This block ties a ball nut, a guide block and a carriage together inside a slide's channel. Origin: screw axis, at the nut's seating face; x runs to the rear, y to the back, z up. The nut has a 21 mm pilot 3 long, a grease groove at 4, and an M20 x 1 nose ending at 13. The guide block's top is 12 below the axis, 40 wide with its reference side to the back, with M3 threads 3.6 deep on a 28 square centred at 29.75. The carriage sits 12 above, from 10 to 58.5 behind the face, with M3 screws on a 28 square and pins at ±14, centred at 38.25. The channel is ±32 wide up to 4 above the axis, and its opening 40.6. Rubber stops at ±27.5, 4.5 below the axis, must be met 17 mm ahead of the face; two others, 13 wide and 7.5 high with the upper inner corner bevelled by 5, must be carried at the rear end, 58.5 behind the face, centred at ±11 and with their undersides level with the guide block's top, so that they land clear of the screw's tail bearing and its screws. Switches outside sense magnets 7.5 below the axis. Grease comes from the back at axis height. Thrust peaks at 1.9 kN; 300 a year.

I mill it from 6061-T6 and cut seat, pilot and thread last and together, zeroed on the faces that meet the guide. The body is 37.4 wide, which clears the opening by 1.6 each side, and 24 high under the carriage. A ledge reaching 2.5 mm down bears on the guide block's side and sets the direction.

The 21 mm pilot centres the nut. About 7 turns of thread hold it, and an M3 set screw locks it.

Wings reach ±31 and carry prongs forward to the rubber stops. Each takes 950 N at a lever of 8.6 mm; on a root 13 x 15 mm, less the set screw's access hole, that is about 21 MPa. Radii of 7 mm ease the wings' rear corners. Magnets sit in the wings' ends, close to the walls. A nipple in the back wing feeds a 2 mm way to the nut's groove. Recesses 1 mm deep at the rear take the bumpers.

The part in FreeCAD (millimetres):

```python
"""Nut block. The origin lies on the underside, 12 below the screw's axis, at the face that the nut seats on."""

import math
import FreeCAD as App
import Part
from FreeCAD import Vector

FOUR_WAYS = [(1, 1), (1, -1), (-1, 1), (-1, -1)]
M2, M2_5, M3, M4, M5 = 2, 2.5, 3, 4, 5
PITCH = {M2: 0.4, M2_5: 0.45, M3: 0.5, M4: 0.7, M5: 0.8, 8: 1, 20: 1}
CLEARANCE = {M2: 2.2, M2_5: 2.9, M3: 3.4, M4: 4.5}
COUNTERBORE = {M2: 4.2, M3: 6, M4: 8}
MOUTH = 0.3  # lead-in of holes, bores and shaft ends
POINT = 0.18  # height of a 140 degree drill point, over its diameter
DOWEL_D = 3
DOWEL_DEPTH = 5.5
REAM_STOCK = 0.2
DOWEL_TIGHT = DOWEL_D - 0.02
TEE_Z = 25
SEAT_Z = 6.5
GUIDE_W = 40
GUIDE_H = 14
GUIDE_SQUARE = 28
GUIDE_SCREWS = [(i * GUIDE_SQUARE / 2, j * GUIDE_SQUARE / 2) for i, j in FOUR_WAYS]
GUIDE_TOP = SEAT_Z + GUIDE_H
AXIS_Z = 32.5  # height of the screw above the slide's underside, from which TEE_Z and SEAT_Z count too
PAD_H = 15
PAD_PLAY = 0.3
BUMPER_W = 13
BUMPER_Y = 4.5
BUMPER_SUNK = 1
BUMPER_H, BUMPER_BEVEL, BUMPER_R = 7.5, 5, 1.5  # they land clear of the tail bearing and its screws
NUT_L = 23
NOSE_D = 20
PILOT_D = 21
PILOT_L = 3
NOSE_RELIEF_W = 2
NUT_X = 58  # where the nut's free end stands along the slide; it cancels out in this part
BLOCK_X = NUT_X + NUT_L
BLOCK_W, BLOCK_H, BRACKET_L, BRACKET_H = 37.4, 24, 10, 25.5
LEDGE_W, LEDGE_DROP, LEDGE_H = 3, 2.5, 4  # bears on the guide block's reference side
WING_L, WING_Y, WING_R, PRONG_L, PRONG_Y = 13, 31, 7, 17, 23.5  # run under the lips and forward to the bumper pads
BLOCK_PILOT, BLOCK_THREAD, BLOCK_CORE, BLOCK_BORE = 5.5, 14.5, 16.5, 16
BLOCK_SET_X, SET_ACCESS_D, STEP_PLAY = 9.5, 4, 0.2
GUIDE_OFFSET, BLOCK_CBORE, BLOCK_TAP = -4.5, 7, 8  # the guide block's place under the carriage, and the screws of both
GREASE_X = PILOT_L + NOSE_RELIEF_W / 2
NIPPLE_D, NIPPLE_L, NIPPLE_TIGHT, GREASE_WAY_D = 4, 4, 0.02, 2  # in the back wing, and from there to the nose's relief
MAGNET_D, MAGNET_T, MAGNET_PLAY = 6, 3, 0.1  # one in each wing, level with the limit switches outside, which it trips
CARRIAGE_L = 48.5
DECK_OFFSET = 4
DECK_SQUARE = 28
DECK_SCREWS = [(DECK_OFFSET + i * DECK_SQUARE / 2, j * DECK_SQUARE / 2) for i, j in FOUR_WAYS]
DECK_DOWELS = [(DECK_OFFSET, j * DECK_SQUARE / 2) for j in (1, -1)]
BLOCK_L = BRACKET_L + CARRIAGE_L
CARRIAGE_X = BLOCK_X + BRACKET_L + CARRIAGE_L / 2
GUIDE_X = CARRIAGE_X + GUIDE_OFFSET


def outlined(corners):
    """A face in XY through corners; a third number rounds its corner."""
    points = [Vector(corner[0], corner[1], 0) for corner in corners]
    bends = []
    for i, corner in enumerate(corners):
        point = points[i]
        if corner[2:]:
            radius = corner[2]
            before = (points[i - 1] - point).normalize()
            after = (points[(i + 1) % len(points)] - point).normalize()
            half = before.getAngle(after) / 2
            reach = radius / math.tan(half)
            middle = point + (before + after).normalize() * (radius / math.sin(half) - radius)
            bends.append((point + before * reach, middle, point + after * reach))
        else:
            bends.append((point,))
    edges = []
    for i, bend in enumerate(bends):
        edges.append(Part.LineSegment(bends[i - 1][-1], bend[0]).toShape())
        if len(bend) == 3:
            edges.append(Part.Arc(*bend).toShape())
    return Part.Face(Part.Wire(edges))


def turned(profile):
    """The solid that a profile of (radius, z) gives about Z."""
    section = outlined(profile).rotated(Vector(0, 0, 0), Vector(1, 0, 0), 90)
    return section.revolve(Vector(0, 0, 0), Vector(0, 0, 1), 360)


def finished_hole(d, depth, drill, drill_depth, mouth):
    """A hole into -Z, finished to d as far as depth, with its lead-in and the drill's point below."""
    return turned([(0, 0), (d / 2 + mouth, 0), (d / 2, -mouth), (d / 2, -depth), (drill / 2, -depth),
                   (drill / 2, -drill_depth), (0, -drill_depth - POINT * drill)])


def tapped_hole(d, depth, mouth=MOUTH):
    return finished_hole(d, depth, d - PITCH[d], depth + 3 * PITCH[d], mouth)


def dowel_hole(d):
    return finished_hole(d, DOWEL_DEPTH, DOWEL_D - REAM_STOCK, DOWEL_DEPTH + 1, MOUTH)


def drilled(d, depth):
    return turned([(0, 0), (d / 2, 0), (d / 2, -depth), (0, -depth - POINT * d)])


def counterbored(d, depth, through):
    outer, inner = COUNTERBORE[d] / 2, CLEARANCE[d] / 2
    return turned([(0, 0), (outer, 0), (outer, -depth), (inner, -depth), (inner, -through), (0, -through)])


def holes(part, tool, points, normal):
    """Takes the tool out of the part at each point of a face that looks along normal."""
    turn = App.Rotation(Vector(0, 0, 1), Vector(*normal))
    for point in points:
        part = part.cut(tool.transformed(App.Placement(Vector(*point), turn).toMatrix()))
    return part


def block_outline(back):
    """Corners (x, y) of the nut block with its wings and prongs, from above; its side toward +y lies at back."""
    side = BLOCK_W / 2
    return [(0, -PRONG_Y), (-PRONG_L, -PRONG_Y), (-PRONG_L, -WING_Y), (WING_L, -WING_Y), (WING_L, -side, WING_R), (BLOCK_L, -side),
            (BLOCK_L, back), (WING_L, back, WING_R), (WING_L, WING_Y), (-PRONG_L, WING_Y), (-PRONG_L, PRONG_Y), (0, PRONG_Y)]


def bumper_outline(play=0, low=0):
    """Corners (across, up, radius) of a carriage bumper, or of its recess, which runs down to low."""
    inner, outer, top, r = BUMPER_Y - play, BUMPER_Y + BUMPER_W + play, BUMPER_H + play, BUMPER_R + play
    return [(inner, low, r), (outer, low, r), (outer, top, r), (inner + BUMPER_BEVEL + play / 2, top, r), (inner, top - BUMPER_BEVEL - play / 2, r)]


side, ledge, axis = BLOCK_W / 2, GUIDE_W / 2, AXIS_Z - GUIDE_TOP
guide, deck, pilot, core = GUIDE_X - BLOCK_X, CARRIAGE_X - BLOCK_X, PILOT_D / 2, (NOSE_D - PITCH[NOSE_D]) / 2
layers = [(outlined(block_outline(ledge + LEDGE_W)), -LEDGE_DROP, LEDGE_H), (outlined(block_outline(side)), LEDGE_H, PAD_H)]

part = Part.makeBox(BLOCK_L, BLOCK_W, BRACKET_H, Vector(0, -side, 0))
for outline, low, high in layers:
    part = part.fuse(outline.translated(Vector(0, 0, low)).extrude(Vector(0, 0, high - low)))
part = part.removeSplitter()
part = part.cut(Part.makeBox(PRONG_L + BLOCK_L, 2 * WING_Y, LEDGE_DROP, Vector(-PRONG_L, ledge - 2 * WING_Y, -LEDGE_DROP)))
part = part.cut(Part.makeBox(BLOCK_L, BLOCK_W, BRACKET_H, Vector(BRACKET_L - STEP_PLAY, -side, BLOCK_H)))
part = holes(part, turned([(0, 0), (pilot + MOUTH, 0), (pilot, -MOUTH), (pilot, -BLOCK_PILOT), (NOSE_D / 2, -BLOCK_PILOT), (NOSE_D / 2, -BLOCK_THREAD), (core, -BLOCK_THREAD),
                           (core, -BLOCK_CORE), (BLOCK_BORE / 2, -BLOCK_CORE), (BLOCK_BORE / 2, -BLOCK_L), (0, -BLOCK_L)]), [(0, 0, axis)], (-1, 0, 0))

# across runs along Y and up along Z
upright = App.Placement(Vector(BLOCK_L, 0, 0), App.Rotation(Vector(1, 1, 1), 120))
recess = outlined(bumper_outline(PAD_PLAY / 2, -LEDGE_DROP)).transformed(upright.toMatrix()).extrude(Vector(-BUMPER_SUNK, 0, 0))
part = part.cut(recess).cut(recess.mirror(Vector(0, 0, 0), Vector(0, 1, 0)))

part = holes(part, counterbored(M3, BLOCK_CBORE, BLOCK_H), [(guide + x, y, BLOCK_H) for x, y in GUIDE_SCREWS], (0, 0, 1))
part = holes(part, tapped_hole(M3, BLOCK_TAP), [(deck + x, y, BLOCK_H) for x, y in DECK_SCREWS], (0, 0, 1))
part = holes(part, dowel_hole(DOWEL_TIGHT), [(deck + x, y, BLOCK_H) for x, y in DECK_DOWELS], (0, 0, 1))
part = holes(part, drilled(SET_ACCESS_D, WING_Y - side), [(BLOCK_SET_X, -WING_Y, axis)], (0, -1, 0))
part = holes(part, tapped_hole(M3, side - core + 1), [(BLOCK_SET_X, -side, axis)], (0, -1, 0))
part = holes(part, finished_hole(NIPPLE_D - NIPPLE_TIGHT, NIPPLE_L + 0.5, NIPPLE_D - REAM_STOCK, NIPPLE_L + 1, MOUTH / 2), [(GREASE_X, WING_Y, axis)], (0, 1, 0))
part = holes(part, drilled(GREASE_WAY_D, WING_Y - core), [(GREASE_X, WING_Y, axis)], (0, 1, 0))
for way in (1, -1):
    part = holes(part, drilled(MAGNET_D + MAGNET_PLAY, MAGNET_T), [(GREASE_X, way * WING_Y, TEE_Z - GUIDE_TOP)], (0, way, 0))

result = part.removeSplitter()
Part.show(result)
```
